A cord closes each joint of a prosthetic finger; this spring opens it again. It sits on the joint's axis, which is the datum.

1. Torque: at least 10 N mm with the joint straight, since the finger's weight takes 8. At most 40 N mm at 90°, since the motor must overcome it.
2. Inside it: two bushes, 4.5 mm across.
3. Around it: 4.2 mm of radius, and 6.9 mm of length between two lugs. On the palm side the 0.7 mm cord comes closer: in a finger's middle joint, when straight, its centre passes 3.8 mm from the axis.
4. Each segment has a 1.4 mm hole for it, running lengthwise 2.7 mm above the axis, toward the back. The holes lie 3 mm either side of the mid-plane and end about 10 mm from the axis.
5. The joint moves from 0 to 90° many times a day, near sweat.
6. 800 a year.

The torque may at most quadruple over 90°, so the spring must be soft and start well wound. Eight coils of 0.7 mm wire, 5.56 mm in mean diameter at the straight joint, make 146 mm of working wire with a third of the legs. They give π × 206,000 × 0.7⁴ / (64 × 146) = 16.6 N mm per radian. Wound by 43° at the straight joint the spring gives 12.5 N mm, and at 90° about 39 N mm, within both limits.

The wire then sees about 1,270 MPa in bending, which asks for spring steel. It is coiled, zinc-plated against sweat and baked, since plating can make such hard wire brittle.

The coil is 4.7 mm inside with the joint bent by 85°, and 4.69 mm at 90°, so it goes freely over the bushes. With a pitch of 0.73 mm the coils do not rub, and the wound spring is 6.7 mm long in its 6.9 mm gap. The straight legs end in the holes, 9 mm from the axis, and need no hooks or screws. The shape shown is the fitted one, with the joint bent by 85°.

The cord in a straight middle joint sets the coil's mean diameter, 5.4 mm at 85°. The legs push the coil toward the palm until it rests on the bushes. Unwound to 8 turns it is 4.86 mm inside, so it reaches 4.86 + 0.7 − 2.25 = 3.31 mm from the axis, and the cord begins at 3.45 mm. A coil of 6 mm would reach 3.93 mm and rub on the cord.

The 0.14 mm between them lasts only while the cord keeps to its 3.8 mm. In the fingertip the cord slants from its guide up to its spool. When taut it lies on the back side of the guide's 1.5 mm bore, which brings it about 0.3 mm nearer to the axis and onto the coil. The fingertip's designer is asked to place the guide so that the taut cord passes at 3.8 mm.

The model, in build123d:

```python
"""Finger spring."""

import math
from build123d import *

LONG_PHALANX, SHORT_PHALANX, LONG_TIP, SHORT_TIP = 39, 30, 44.5, 35.5
FINGERS = {"index": (-83, 30, 8.5, 3.5, LONG_PHALANX, LONG_TIP, 85), "middle": (-88.5, 11, 4.5, 3, LONG_PHALANX, LONG_TIP, 85),
           "ring": (-87.5, -8, -1.5, 3, LONG_PHALANX, SHORT_TIP, 80), "little": (-86.5, -28.1, -5.5, 6, SHORT_PHALANX, SHORT_TIP, 67)}
WIRE_D = 0.7
COIL_R = 2.7  # in the bent joint; a coil of 3 would rub on the cord when the joint is straight
COIL_PITCH = 0.73
COILS = 8
SPRING_LEG = 9


def polar(radius, angle):
    return radius * math.cos(math.radians(angle)), radius * math.sin(math.radians(angle))


BENDS = [finger[6] for finger in FINGERS.values()]
bend = BENDS[0]

height = (COILS + bend / 360) * COIL_PITCH
coil = Edge.make_helix(COIL_PITCH, height, COIL_R).moved(Plane((0, -height / 2, 0), (0, 0, 1), (0, 1, 0)).location)
leg = Vector(polar(SPRING_LEG, bend)[0], 0, -polar(SPRING_LEG, bend)[1])
with BuildPart() as spring:
    with BuildLine() as path:
        Spline(coil @ 0 - Vector(SPRING_LEG, 0, 0), coil @ 0, tangents=[(1, 0, 0), coil % 0])
        add([coil.trim(k / COILS, (k + 1) / COILS) for k in range(COILS)])
        Spline(coil @ 1, coil @ 1 + leg, tangents=[coil % 1, leg.normalized()])
    with BuildSketch(Plane(coil @ 0 - Vector(SPRING_LEG, 0, 0), z_dir=(1, 0, 0))):
        Circle(WIRE_D / 2)
    sweep(path=path.wire())

result = spring.part
```
